The air cleaner sits on a bracket that is bolted to the flywheel housing and reaches back over the alternator. It needs a prop behind its bolts, standing on the alternator's adaptor.

Datum: the crank axis, and the front face of the adaptor's rear flange.
- Flange: 14 thick. Its two top bolts, M10 x 30, sit 82 to each side and 198 up. They pass through into a tapped ring and also hold the alternator, so keep at least 10 mm of thread engaged.
- Adaptor's barrel in front of the flange: 400 in diameter, with a root radius of 3.
- Bracket: flat underside 237 up, from 110 on one side to 125 on the other.

Load: cleaner and bracket weigh about 5.2 kg, centred 152 behind the bracket's bolts, and the prop stands at 144. At twice the weight that is 5.2 x 9.81 x 2 x 152 / 144 = 108 N, with engine vibration. One per set, 300 a year.

Two bolts that are already there can carry this prop, so it needs no new holes in the casting. It is a flat plate on the flange's front face that rises to the bracket and is welded under it. The 108 N runs down in the plate's own plane, where even thin plate is stiff.

The bolts limit the thickness. With 14 of flange and 4 of stay, a 30 mm bolt keeps 12 mm in the ring, above the 10 asked for.

The plate is 192 wide, 14 beyond each hole's centre. Its top edge lies at 237 against the bracket. Below, an arc of 407 diameter clears the barrel and its root radius by 0.5, so the plate lies flat on the flange. Between arc and hole 5.3 mm of metal remain. The holes are 11.

It is laser cut from S235, tumbled, and powder coated together with the bracket.

The part in CadQuery (millimetres):

```python
"""Cleaner stay."""

import math
import cadquery as cq

PLATE = 4
CLEAR = {3: 3.4, 4: 4.5, 5: 5.5, 6: 6.6, 8: 9, 10: 11, 12: 13.5}  # ISO 273, medium
SAE_CIRCLE = 428.6
SHELF_Z = 237
ADAPTOR_D = 400
CAST_R = 3
FRAME_BOLTS = 8


def polar(radius, angle):
    return radius * math.cos(math.radians(angle)), radius * math.sin(math.radians(angle))


def angles(count, start=0):
    return [start + 360 * k / count for k in range(count)]


def bolt_circle(diameter, count):
    """Holes astride the centre lines."""
    return [polar(diameter / 2, a) for a in angles(count, 180 / count)]


FRAME_HOLES = bolt_circle(SAE_CIRCLE, FRAME_BOLTS)
STAY_HOLES = FRAME_HOLES[1:3]

y, z = STAY_HOLES[0]

result = (
    cq.Workplane("YZ")
    .center(0, (z - 14 + SHELF_Z) / 2)
    .rect(2 * (y + 14), SHELF_Z - (z - 14))
    .extrude(-PLATE)
    .edges("|X")
    .fillet(4)
    .cut(cq.Workplane("YZ").circle((ADAPTOR_D + 2 * CAST_R + 1) / 2).extrude(-PLATE))
    .cut(cq.Workplane("YZ").pushPoints(STAY_HOLES).circle(CLEAR[10] / 2).extrude(-PLATE))
)
```
